In a pool robot an upright impeller pumps water to an outlet grille. This part surrounds it and leads the water up. Datum: the shaft axis, and the tops of four posts that carry the part; heights in mm.

- Posts: on a radius of 43, at 45° to the machine's axes, for 3.5 thread-forming screws.
- Impeller: three blades, 66 across, at heights 18 to 27, 3,000 rpm; its hub and screw reach 39.
- Flow: about 17 m³/h, entering from all sides below; it should leave without swirl.
- Outlet duct: 68 bore, lower edge at 54.
- Grille: underside at 67, held by one 3.5 screw on the axis, which needs a thread here.
- The grille's openings between radii 20 and 31 are up to 15 wide. An 8.6 mm test finger must not get through to the blades.

Chlorinated water, shaded; 25,000 a year.

Away from the sun ABS is enough, and one injection moulding combines duct, vanes, guard and grille mount.

The bore is 68 mm at the vanes and widens slightly downward, so the blades run with about 1.2 mm of gap. Its lower lip flares, since the water comes in from the side. Four hollow legs stand on the posts; their screws go in from above and bear on a 2.5 mm floor. The spaces between the legs form the inlet.

Above the hub, at height 43, five vanes take out the swirl. With three blades, no two blades pass a vane at the same moment.

Two rings on the vanes, at radii 17 and 25.5 and 1.5 mm thick, lie under the grille's wide openings. They leave gaps of 7.0 and 7.8 mm, which stop a test finger that comes straight down at least 16 mm above the blades.

A post on the axis rises to the grille and takes its screw in a 2.8 mm pilot.

CAD program (build123d, mm):

```python
"""Impeller guide. z is the machine's height: the tops of the four posts, from which the text counts, lie at z = 176."""

import functools
import math
from build123d import *

WALL = 2.5
PILOT, CLEAR = {2.9: 2.3, 3.5: 2.8, 4.2: 3.3}, {2.9: 3.2, 3.5: 3.9, 4.2: 4.6}
GRILLE_Z = 243
DUCT_R = 34
DUCT_Z = 230
SHROUD_Z0, SHROUD_LEG_R, SHROUD_LEG_Z, SHROUD_WAIST, VANE_Z = 192, 43, 176, 206, 219
GUARD_RINGS = (17, 25.5)     # on the vanes under the grille's outer openings: gaps under 8 keep a child's finger from the blades


def rounded(corners):
    """A closed wire through corners (u, v) or (u, v, radius)."""
    points, runs = [Vector(*c[:2]) for c in corners], []
    for k, (corner, p) in enumerate(zip(corners, points)):
        back, on = (points[k - 1] - p).normalized(), (points[(k + 1) % len(points)] - p).normalized()
        if len(corner) < 3 or corner[2] <= 0:
            runs.append((p, None, p))
            continue
        half = math.radians(back.get_angle(on)) / 2
        reach = corner[2] / math.tan(half)
        runs.append((p + back * reach, p + (back + on).normalized() * corner[2] * (1 / math.sin(half) - 1), p + on * reach))
    edges = []
    for (a, mid, b), (following, _, _) in zip(runs, runs[1:] + runs[:1]):
        edges += [Edge.make_three_point_arc(a, mid, b)] if mid is not None else []
        edges += [Edge.make_line(b, following)]
    return Wire(edges)


def outline(corners):
    """The face inside rounded(corners), looking up."""
    turn = sum(a[0] * b[1] - a[1] * b[0] for a, b in zip(corners, corners[1:] + corners[:1]))
    return Face(rounded(corners if turn > 0 else corners[::-1]))


def level(z):
    return Plane.XY.offset(z)


def prism(face, plane, depth, draft=0.0):
    """A face laid on a plane and drawn out by depth (backward, if negative); it narrows by the draft."""
    face = plane * face.faces()[0]
    way = plane.z_dir * depth
    face = face if face.normal_at().dot(way) > 0 else -face
    return Solid.extrude_taper(face, way, draft) if draft else Solid.extrude(face, way)


def post(at, way, d, length, draft=0.0):
    """A round boss, pin or core pin of diameter d at its root."""
    plane = Plane(at, z_dir=way)
    return Solid.make_cone(d / 2, d / 2 - length * math.tan(math.radians(draft)), length, plane) if draft else Solid.make_cylinder(d / 2, length, plane)


def polar(r, degrees, about=(0, 0)):
    return about[0] + r * math.cos(math.radians(degrees)), about[1] + r * math.sin(math.radians(degrees))


Z = Vector(0, 0, 1)


def turned(corners):
    """A solid of revolution about z from its section (r, z)."""
    return Solid.revolve(Plane.XZ * outline(corners), 360, Axis.Z)


def shroud_legs():
    return [polar(SHROUD_LEG_R, 45 + 90 * k) for k in range(4)]


@functools.cache
def make_impeller_guide():
    r, top = DUCT_R, DUCT_Z - 0.3
    with BuildPart() as guide:
        add(turned([(r + 1.4, SHROUD_Z0), (r + 2.4, SHROUD_Z0), (r + 2.6, SHROUD_WAIST), (r + 2.3, top), (r + 0.15, top), (r, VANE_Z), (r + 0.26, SHROUD_Z0 + 3)]))
        add([post((*at, SHROUD_WAIST), -Z, 11.8, SHROUD_WAIST - SHROUD_LEG_Z, 1) for at in shroud_legs()])
        with PolarLocations(0, 4, 45):
            add(prism(outline([(r + 1.5, -1.4), (SHROUD_LEG_R - 4.5, -1.4), (SHROUD_LEG_R - 4.5, 1.4), (r + 1.5, 1.4)]), level(SHROUD_WAIST), -10, 1))
        with PolarLocations(0, 5):      # vanes that take the swirl out
            add(prism(outline([(3, -1.1), (r + 1.2, -1.1), (r + 1.2, 1.1), (3, 1.1)]), level(VANE_Z), top - VANE_Z - 1, 1))
        add([post((0, 0, VANE_Z), Z, 2 * ring + 1.5, 7, 1) - post((0, 0, VANE_Z), Z, 2 * ring - 1.5, 7, -1) for ring in GUARD_RINGS])
        add(post((0, 0, VANE_Z), Z, 8.4, GRILLE_Z - VANE_Z, 1))
        add([post((*at, SHROUD_WAIST), -Z, 7.9, SHROUD_WAIST - SHROUD_LEG_Z - WALL, 1).fuse(post((*at, SHROUD_LEG_Z), Z, CLEAR[3.5], 4)) for at in shroud_legs()] + [post((0, 0, VANE_Z), Z, PILOT[3.5], 30)], mode=Mode.SUBTRACT)
    return guide.part


result = make_impeller_guide()
```
